An upright air cylinder, 96 mm square, on the left of a saw's carriage needs a removable cover at its front and outer side; 60 a year. With the cylinder's axis and bottom as datum, a foot plate lies 0 to 20 mm below and a top plate 374 to 384 above, both with edges 93 mm ahead and 56 outboard, joined by a 33 mm radius, and ending 51 mm inboard. M5 threads sit 10 mm below the datum, at the front 12 mm inboard and at the side on the axis, and 379 above at the side, on the axis and 50 behind it. A bellows frame starts 69 mm behind the axis, a turning head rises to 84 mm below the datum, and a moving hood comes down to 386 above; everything is sprayed.

Foot and top plate already give the shape, so the cover only has to wrap them. One laser-cut sheet of 2 mm DC01 with a single bend does it. The bend's inside radius is 33 mm, so the sheet lies against both plates.

The side runs back to 67 mm behind the axis and leaves a 2 mm gap to the bellows frame. The front ends level with the plates, 51 mm inboard.

The height is 465 mm. The upper edge is flush with the top plate, 2 mm under the hood's lowest position. The lower edge hangs 61 mm below the foot, as a skirt that sheds water past its screws. It stays 3 mm above the head at the head's highest point, so it can't go lower.

Four M5 button screws hold the sheet, two into the foot and two into the top plate. All are reached from outside, and the cover comes off with the cylinder in place. It is powder-coated.

The model, in FreeCAD:

```python
"""Left side box, drawn as the right-hand one and mirrored.

The cylinder's axis stands at x = -207, y = 1895 and its bottom at z = 1411; outboard is -x, the front is -y and z points up."""

import FreeCAD as App
import Part
from FreeCAD import Vector
import math

RIGHT = Vector(1, 0, 0)
FRONT = Vector(0, -1, 0)
UP = Vector(0, 0, 1)
CLEARANCE = {3: 3.4, 4: 4.5, 5: 5.5, 6: 6.6, 8: 9, 10: 11, 12: 13.5, 16: 17.5, 20: 22}
SHEET = 2
EDGE_BREAK = 0.3  # cut edges that a hand meets are brushed at the bench where the piece is too large to tumble
X_BELLOWS_Y = (1965, 2320)
BALANCE_AT = (207, 1895)
BALANCE_Z = (1411, 1785)
BALANCE_FOOT_T = 20
SIDE_BOX_X, SIDE_BOX_Y, SIDE_BOX_BOTTOM, SIDE_BOX_R, SIDE_TOP_T = (156, 263), 1802, 1330, 33, 10


def holes(d, depth, way, points):
    """Round holes to a depth below each place."""
    return [Part.makeCylinder(d / 2, depth, Vector(*p), way * -1) for p in points]


def break_edges(part, t, size):
    """Chamfers where a sheet's two faces meet its cut edge, but for round holes and the short ends of bends. Size 0 leaves the blank as cut."""
    if not size:
        return part
    rims, sides = [], []
    for f in part.Faces:
        is_rim = any(isinstance(e.Curve, Part.Line) and abs(e.Length - t) < 0.001 for e in f.Edges)
        (rims if is_rim else sides).append(f)
    cut = [e for f in rims for e in f.Edges]
    edges = [e for f in sides for e in f.Edges if not e.isClosed() and any(e.isSame(c) for c in cut)]
    return part.makeChamfer(size, edges)


FOOT_MID = BALANCE_Z[0] - BALANCE_FOOT_T / 2
SIDE_BOX_SCREWS = [
    (5, FRONT, [(195, SIDE_BOX_Y - SHEET, FOOT_MID)]),
    (5, RIGHT, [(SIDE_BOX_X[1] + SHEET, BALANCE_AT[1], FOOT_MID)]),
]
SIDE_TOP_Z = (BALANCE_Z[1], BALANCE_Z[1] + SIDE_TOP_T)
SIDE_RIM_SCREWS = (5, RIGHT, [(SIDE_BOX_X[1] + SHEET, y, sum(SIDE_TOP_Z) / 2) for y in (1895, 1945)])


def make_right_side_box(edge=EDGE_BREAK):
    inner, outer = SIDE_BOX_X
    back = X_BELLOWS_Y[0] - 3
    z = SIDE_BOX_BOTTOM
    bend_x, bend_y = outer - SIDE_BOX_R, SIDE_BOX_Y + SIDE_BOX_R

    def bend(r):
        k = r * math.sqrt(0.5)
        return Part.Arc(Vector(bend_x + r, bend_y, z), Vector(bend_x + k, bend_y - k, z), Vector(bend_x, bend_y - r, z)).toShape()

    def line(a, b):
        return Part.makeLine(Vector(*a, z), Vector(*b, z))

    # The section of a bent strip
    section = Part.Wire([
        line((outer, back), (outer, bend_y)),
        bend(SIDE_BOX_R),
        line((bend_x, SIDE_BOX_Y), (inner, SIDE_BOX_Y)),
        line((inner, SIDE_BOX_Y), (inner, SIDE_BOX_Y - SHEET)),
        line((inner, SIDE_BOX_Y - SHEET), (bend_x, SIDE_BOX_Y - SHEET)),
        bend(SIDE_BOX_R + SHEET),
        line((outer + SHEET, bend_y), (outer + SHEET, back)),
        line((outer + SHEET, back), (outer, back)),
    ])
    part = Part.Face(section).extrude(UP * (SIDE_TOP_Z[1] - SIDE_BOX_BOTTOM))
    for d, way, points in [*SIDE_BOX_SCREWS, SIDE_RIM_SCREWS]:
        part = part.cut(holes(CLEARANCE[d], SHEET, way, points))
    return break_edges(part, SHEET, edge)


piece = make_right_side_box()

result = piece.mirror(Vector(0, 0, 0), RIGHT)
Part.show(result)
```
